Each front of a therapy jacket carries a band along its hem, where an elastic strap comes round from the back and hooks on. The strap's pull spreads through the band into the front.

Positions on a front, from the middle of the hem, y up, mm:

- The front's hem is at y 0, its side edge at x 268 and its front edge at x −70. The lower corners have radii of 45 and 36.
- A binding, 9 wide and 1.2 thick, runs round these edges on the same face.
- The strap's hook tab, 100 × 104, lands with its middle at (153, 84). The elastic, as wide as the tab is high, reaches it across the side edge's binding and must lie level.
- The left front laps over the right one as far as the right one's x 70. Its lowest hook patch grips the right front between x −37 and 37, from y 118 up.
- Left and right fronts are mirror images.
- Wiped clean, and opened and closed several times a day.

Two jackets with two fronts each make 8,000 a year.

The binding frames three sides of this band, so only its height is free. A straight top edge at y 100 puts only 68 of the tab's 104 mm on the band: the upper 36 mm of tab and elastic drop 1.2 mm to the front, and the strap doesn't lie level. So the top edge lies at y 140 between x 80 and the side edge's end of the band, 4 mm above tab and elastic. From x 80 to the front edge it stays at y 100, 18 mm below the lap's hook patch. The step between the two is 10 mm clear of the lap.

It is a single layer of fabric with a face that hooks can grip, 1.2 mm thick like the binding, so the elastic passes from one to the other without a step, over its whole width.

The outline is 318 mm long, 130 high under the strap and 90 toward the front edge, and keeps 1 mm clear of the binding, so the two don't overlap when they are sewn on. Its lower corners have radii of 36 and 27 mm, 9 mm less than the front's own, and so follow the binding's inner edge. The upper corners and those of the step are nearly square.

One steel-rule die cuts all of them. For the left fronts the cloth is turned over.

The model, in build123d:

```python
"""Waist band."""

import math
from build123d import *

BINDING_T = 1.2
WAIST_BAND = [(258, 10, 36), (258, 140, 2), (80, 140, 2), (80, 100, 2), (-60, 100, 2), (-60, 10, 27)]  # higher under the strap than at the lap


def tan(degrees):
    return math.tan(math.radians(degrees))


def block(x, y, z):
    """A box between two values on each axis."""
    x, y, z = sorted(x), sorted(y), sorted(z)
    return Solid.make_box(x[1] - x[0], y[1] - y[0], z[1] - z[0], Plane((x[0], y[0], z[0])))


def rod(at, way, d, length, taper=0.0):
    """A round post from a point along a direction; it widens by the taper."""
    plane = Plane(at, z_dir=way)
    return Solid.make_cone(d / 2, d / 2 + length * tan(taper), length, plane) if taper else Solid.make_cylinder(d / 2, length, plane)


K_FACTOR = 0.38  # the inner radius of every bend is one thickness


def allowance(angle, t, radius=None):
    """The length of a bend in the flat. Cloth is folded round a radius of its own, about its middle."""
    return math.radians(angle) * (radius + t / 2 if radius else t * (1 + K_FACTOR))


def cornered(corners):
    """An outline through corners (x, y, radius)."""
    with BuildSketch() as outline:
        with BuildLine():
            FilletPolyline(*[(x, y) for x, y, _ in corners], radius=[r for *_, r in corners], close=True)
        make_face()
    face = outline.sketch.face()
    return face if face.normal_at().Z > 0 else -face


def waist_band_flat():
    return cornered(WAIST_BAND)


flat = waist_band_flat()
t = BINDING_T
bends = ()
drilled = ()

with BuildPart() as piece:
    extrude(flat, t, dir=(0, 0, 1))
    for start, end, angle, *radius in bends:
        line = Vector(end) - Vector(start)
        plane, half, span = Plane(start, line, (0, 0, 1)), allowance(angle, t, *radius) / 2, (-1, line.length + 1)
        axis = Axis(plane.from_local_coords((0, -half, t + max([t, *radius]))), line)
        beyond = piece.part.intersect(plane.location * block(span, (-half, 1000), (-1, t + 1))).solids()
        roots = [f for s in beyond for f in s.faces() if abs(plane.to_local_coords(f.center()).Y + half) < 0.001]
        flanges = [(s & plane.location * block(span, (half, 1000), (-1, t + 1))).translate(plane.y_dir * -2 * half).rotate(axis, angle) for s in beyond]
        add(plane.location * block(span, (-half, 1000), (-1, t + 1)), mode=Mode.SUBTRACT)
        add([*(Solid.revolve(f, angle, axis) for f in roots), *flanges])
    if drilled:
        add([rod(Vector(at) - Vector(way) * 0.5, way, d, t + 1) for at, way, d in drilled], mode=Mode.SUBTRACT)

result = piece.part
```
